- Job: ties the two side beams of a quadcopter's frame, spaces its deck plates, and houses cables. The same piece serves in front and behind; 4,000 a year.
- Datum: the beam's middle, x along it, y across, z up.
- Side beams: inner faces at x = ±100, with 5.5 mm holes at y = 0, z = ±24. Their cable openings are 32 mm high and reach at least from y = −7.5 to 20.
- Deck plates in front: on z = ±30, with 5.5 mm holes at x = 0 and ±60, and places for 6 mm dowels at x = ±45. Arm hinges between the plates need this 60 mm spacing exact.
- Battery socket behind: seated on y = −10, with 4.5 mm holes at x = ±28, z = ±24. Its back, 104 × 34 mm, reaches 15 mm in.
- Load: each plate pushes up to 2 kN along y, opposite ways above and below.
- Leads up to 8 mm thick must be laid in, not threaded.

Leads that are laid in, and a socket that reaches 15 mm deep, both call for an open channel. Extruded 6063-T6 gives that section directly: 20 × 60 mm, a 2 mm web at the back, and solid ribs 11 mm high above and below.

The ribs hold every thread. M5 goes 11 mm through them for the plates and 19 mm into their ends for the side beams; M4 goes 10 mm in from the open side for the socket. The dowel holes are reamed. Two dowels share 2 kN, so each sees 1,000 / 28.3 mm² = 35 MPa.

An extrusion's height is not exact enough for the hinges, so it is made 0.8 mm over and faced to 60. The web would stand across the side beams' openings, so it is notched back 14 mm at each end, 37 mm high. Tumbling takes off the burrs before anodising.

The part in CadQuery (millimetres):

```python
"""Cross beam. Along X; its web is toward +Y."""

import cadquery as cq

LEAD_IN = 0.4
PITCH = {3: 0.5, 4: 0.7, 5: 0.8}
BEAM_W, BEAM_H, BEAM_WALL = 20, 60, 2
BEAM_STOCK = 0.4  # faced off above and below, since the beams space the hinges' plates
RIB_H, RIB_Z = 11, 24  # solid ribs above and below, which take the screws
BAY_X = 100  # inner face of the side beams
CROSS_SCREW_X = (-60, 0, 60)
WAY_R = 4.5  # corner radius of the side beams' cable openings; the web's notches take the same radius
WEB_NOTCH = (14, 37)  # the cross beams are open channels in which the leads are laid; their webs are cut back at the corners
DOWEL_D = 6
DECK_DOWEL_X = 45
SOCKET_SCREW_SPAN = 28


def corners(x, y):
    return [(a, b) for a in (x, -x) for b in (y, -y)]


def tapped_blind(at, way, d, depth):
    """A blind tapped hole, square to Z, which keeps its drill's end."""
    plane = cq.Plane(origin=at, xDir=(0, 0, 1), normal=cq.Vector(0, 0, 1).cross(cq.Vector(*way)))
    r = d / 2
    core, end = r - PITCH[d] / 2, depth + 3 * PITCH[d]
    return (
        cq.Workplane(plane)
        .polyline([(0, 0), (r, 0), (r, depth), (core, depth), (core, end), (0, end + 0.6 * core)])
        .close()
        .revolve(360, (0, 0), (0, 1))
    )


VOID_X, RIB_IN = BEAM_W / 2 - BEAM_WALL, BEAM_H / 2 - RIB_H
BEAM_RADII = 1.5, 1
outer, inner = BEAM_RADII
stock_z = BEAM_H / 2 + BEAM_STOCK

# A length of extrusion, faced to its height
cross = (
    cq.Workplane("YZ")
    .polyline([
        (-BEAM_W / 2, -stock_z), (BEAM_W / 2, -stock_z), (BEAM_W / 2, stock_z), (-BEAM_W / 2, stock_z),
        (-BEAM_W / 2, RIB_IN), (VOID_X, RIB_IN), (VOID_X, -RIB_IN), (-BEAM_W / 2, -RIB_IN),
    ])
    .close()
    .extrude(BAY_X, both=True)
    .edges("|X and (<Y or >Y)")
    .fillet(outer)
    .edges("|X")
    .edges(cq.selectors.BoxSelector((-1, VOID_X - 0.5, -RIB_IN - 0.5), (1, VOID_X + 0.5, RIB_IN + 0.5)))
    .fillet(inner)
    .intersect(cq.Workplane("XY").box(3 * BAY_X, 2 * BEAM_W, BEAM_H))
)

# Notches in the web, run out past the beam's ends
WEB_END = BAY_X - WEB_NOTCH[0]
notch_end = BAY_X + 10
notch_x = (WEB_END + notch_end) / 2
cross = cross.cut(
    cq.Workplane("XZ")
    .pushPoints([(-notch_x, 0), (notch_x, 0)])
    .rect(notch_end - WEB_END, WEB_NOTCH[1])
    .extrude(-BEAM_W)
    .edges("|Y")
    .fillet(WAY_R)
)

# Dowel holes, then screw holes, through both ribs
cross = (
    cross.faces(">Z")
    .workplane(origin=(0, 0, 0))
    .pushPoints([(DECK_DOWEL_X, 0), (-DECK_DOWEL_X, 0)])
    .hole(DOWEL_D)
    .faces(">Z or <Z")
    .edges("%CIRCLE")
    .chamfer(LEAD_IN)
    .faces(">Z")
    .workplane(origin=(0, 0, 0))
    .pushPoints([(x, 0) for x in CROSS_SCREW_X])
    .hole(5)
)

# Blind tapped holes in the ends and in the open side
for way in (1, -1):
    for z in (RIB_Z, -RIB_Z):
        cross = cross.cut(tapped_blind((way * BAY_X, 0, z), (-way, 0, 0), 5, 19))
for x, z in corners(SOCKET_SCREW_SPAN, RIB_Z):
    cross = cross.cut(tapped_blind((x, -BEAM_W / 2, z), (0, 1, 0), 4, 10))

result = cross
```
